In a robot joint, a bundle of PTFE-insulated wires 4.5 mm thick leaves a thin aluminium tube at both ends. The wires twist a full turn each way as the joint moves, day after day, and must never rub on the tube's edge.

Requirements, from the tube's end face:

- The tube's bore is 14 mm. Its ends are 14.9 mm and 15.02 mm outside, and the same guard has to suit both.
- A ring magnet with a 15 mm bore, and a board bush with a 15.2 mm bore, must slide off over the fitted guard for repairs.
- The guard stays in place without any help from the wires.
- The passage should stay at least 12 mm wide.
- 1800 a year.

Two needs pull against each other: a rounded mouth for the wires, and a collar small enough for the magnet to pass. The collar is 14.7 mm across, 0.15 mm under the magnet's bore on the radius, and 1.5 mm high. Its inner edge is rounded to 1 mm, which uses nearly the whole width of the collar, 1.05 mm.

A sleeve reaches 4 mm into the tube. It is 13.8 mm across under the collar and 13.7 at its tip, which leaves 0.1 to 0.15 mm all round for adhesive. The bore is 12.4 mm at its narrowest, so the 4.5 mm bundle lies loose.

The room for adhesive lets the guard sit 0.1 mm off centre. A collar of 14.9 mm, flush with the tube's smaller end, would then stand 0.05 mm past the magnet's bore, and the magnet couldn't come off. At 14.7 mm, 0.05 mm stays free even with the sleeve hard against one side. Wires that sag in the tube lie on the sleeve's inner edge at the tip, and would rub on it if it were sharp; it is rounded to 0.4 mm.

PA6 is smooth and tough against moving insulation, and at 1800 a year a small mould pays. The mould parts under the collar; sleeve and bore taper slightly away from there, so that the part releases. The half that forms the sleeve also forms the rounding at its tip, and meets the core in the bore where that rounding ends. The seam there must be free of flash, since the wires lie on it.

The model, in build123d:

```python
"""Large wire guard."""

import math
from types import SimpleNamespace
from build123d import *

SLIDE_RING_T, BAND_PROUD = 1, 0.6
BAND_STRETCH = 0.013
CAN_PILOT = 3
PRELOAD_ROOM = 1.5  # for the spring under the front bearing
BOARD_T, BOARD_LIFT = 1.6, 12
STAR_T = 1.5
SHIM_T, LINING_T = 0.5, 1  # shim ring and friction washers of the brake's clutch
ENCODER_TOP = 9.6  # code disc's face above the motor can, 1.35 under its reader
HUB_STEP = 0.5  # shoulder under each encoder hub
MAGNET_LIFT = 0.4
GUARD_L, GUARD_COLLAR, GUARD_WALL, GUARD_MOUTH, GUARD_TIP = 4, 1.5, 0.8, 1, 0.4  # wire guard in each end of a cable tube
STEADY_PLAY = 0.1
STEADY_WALL = 1
PIN_CLEAR = 0.5
PIN_FLOOR = 1
PIN_AIR = 0.2


def module(**sizes):
    """One size of joint module: its given sizes, and the heights that they stack up to."""
    j = SimpleNamespace(**sizes)
    j.bore = j.r - j.wall
    j.end = -j.out + j.rim + j.gap
    j.gear0 = j.end + j.disc
    j.gear1 = j.gear0 + j.gear_l
    j.web1 = j.gear1 + j.web
    j.can_seat = j.web1 + CAN_PILOT
    j.stack0 = j.web1 + j.m + 2 + j.winding
    j.stack1 = j.stack0 + j.stack
    j.roof0 = j.stack1 + j.winding + 1
    j.rear1 = j.roof0 + j.bearing_w
    j.star0 = j.rear1 + SHIM_T + LINING_T
    j.roof1 = j.star0 - PIN_CLEAR
    j.roof = j.roof1 - j.roof0
    j.pin_l = j.roof - PIN_FLOOR - PIN_AIR
    j.discs0 = j.star0 + STAR_T + LINING_T
    j.clip0 = j.discs0 + j.discs * j.spring_h
    j.code0 = j.clip0 + j.clip_t + 0.8
    j.shaft1 = j.roof1 + ENCODER_TOP
    j.board0 = j.roof1 + BOARD_LIFT
    j.board1 = j.board0 + BOARD_T
    j.wave1 = j.gear1 - 2
    j.mesh0 = j.wave1 - j.mesh_l
    j.wave0 = j.wave1 - j.wave_l
    j.floor = j.gear0 - 1.5
    j.shaft0 = j.floor + 0.5
    j.seal0 = j.floor + 1
    j.front0 = j.seal0 + j.seal_w + 0.5 + PRELOAD_ROOM
    j.front1 = j.front0 + j.bearing_w
    j.hub0 = j.stack0 - 3
    j.tube0 = j.floor - j.tube_seat
    j.nose0 = j.tube0 - j.tube_nose
    j.magnet0 = j.shaft1 + MAGNET_LIFT
    j.tube1 = j.board1 + STEADY_WALL
    j.steady_r = j.tube_r - HUB_STEP + STEADY_PLAY
    j.ring_r = j.r + BAND_PROUD - j.band_t - SLIDE_RING_T
    j.band_r = (j.ring_r + SLIDE_RING_T) * (1 - BAND_STRETCH)
    j.thread = j.screw_l - j.rim - j.washer_t + 1.5  # depth of a coupling's threads
    step = 360 / (j.screws + 2)
    j.coupling = [side + k * step for side in (0, 180) for k in range(1, j.screws // 2 + 1)]
    return j


LARGE = module(
    name="Large", rated=103, peak=150, gear_torques=(67, 108, 284), motor_amps=11,
    r=59, branch_r=58, branch=68, blend=6, out=68, rim=3.5, gap=5, band_t=2.5,
    slant=17, slant_z=42, relief=51, cap_top=64.5, cap_tilt=6, cap_edge=10, post_r=51, posts={45: 70, 135: 60, 225: 60, 315: 70},
    m=4, screws=10, screw_l=12, screw_r=51, head_af=7, head_h=2.8, washer_d=9, washer_t=0.8,
    wall=4, pilot_r=44, neck_r=45.5, twist=11, disc=6.5, web=6, can_screws=(0, 90, 180, 270),
    gear=25, gear_r=55, gear_l=34, ring_l=19, race_r=44, spline_r=42.5, flex_r=31.2, brim_r=46,
    mesh_l=9, cam_r=22.5, wave_l=11.5, wave_r=14, wave_groove_r=13.3, wave_clip_t=1.5,
    ring_screws=12, ring_screw_r=51, ring_screw_l=25, spline_screws=12, spline_screw_r=38.5, spline_screw_l=16,
    stator_r=42.5, stator_bore_r=31.5, stack=13, winding=5.5, can_r=45, lead_r=36.5, lead_hole=8,
    bearing="6805", journal_r=12.5, bearing_r=18.5, bearing_w=7, seal_w=5, web_seal_r=21, front_seal_r=16, seal_lead=1.25, snap_t=1.5,
    shaft_bore_r=8.75, track_r=12, collar_r=16, rotor_r=25.5, star_bore_r=11, groove_r=10.5, clip_t=1.2,
    tube_r=8, tube_wall=1, tube_seat=10, tube_nose=8, pin_r=33, code_r=18, magnet_r=12, bundle=4.5,
    clutch_r=15.5, spoke=(6, 3), discs=3, spring_t=0.5, spring_h=0.7, spring_free=1.2, spring_force=175,
    board_r=47, board_flat=43, board_post_r=38, plugs={"J1": (18, 19), "J2": (32, 8), "J3": (-26.5, 6.5), "J4": (23, -20)},
)


def broken(outline):
    """The corners (r, z) of a turned outline; a third number chamfers that corner."""
    points = []
    for k, (r, z, *edge) in enumerate(outline):
        if not edge:
            points.append((r, z))
            continue
        for other in (outline[k - 1], outline[(k + 1) % len(outline)]):
            share = edge[0] / math.dist((r, z), other[:2])
            points.append((r + (other[0] - r) * share, z + (other[1] - z) * share))
    return points


def figure(points, plane=Plane.XY, corner=0):
    """A closed outline as a sketch that faces the way of its plane."""
    area = sum(a[0] * b[1] - b[0] * a[1] for a, b in zip(points, [*points[1:], points[0]]))
    with BuildSketch(plane) as sketch:
        Polygon(*(points if area > 0 else points[::-1]), align=None)
        if corner:
            fillet(sketch.vertices(), corner)
    return sketch.sketch


def turn(outline, mode=Mode.ADD):
    revolve(figure(broken(outline), Plane.XZ), Axis.Z, mode=mode)


def guard_collar_r(j):
    """Glued 0.1 off centre, the collar still passes the ring magnet's bore."""
    return j.tube_r - HUB_STEP - 0.15


j = LARGE

seat, collar = j.tube_r - j.tube_wall, guard_collar_r(j)
with BuildPart() as guard:
    turn([(seat - GUARD_WALL, -GUARD_L), (seat - 0.15, -GUARD_L), (seat - 0.1, 0), (collar, 0), (collar, GUARD_COLLAR), (seat - GUARD_WALL + 0.1, GUARD_COLLAR)])
    fillet(guard.faces().sort_by(Axis.Z)[-1].inner_wires()[0].edges(), GUARD_MOUTH)
    fillet(guard.faces().sort_by(Axis.Z)[0].inner_wires()[0].edges(), GUARD_TIP)  # wires that sag in the tube lie on it

result = guard.part
```
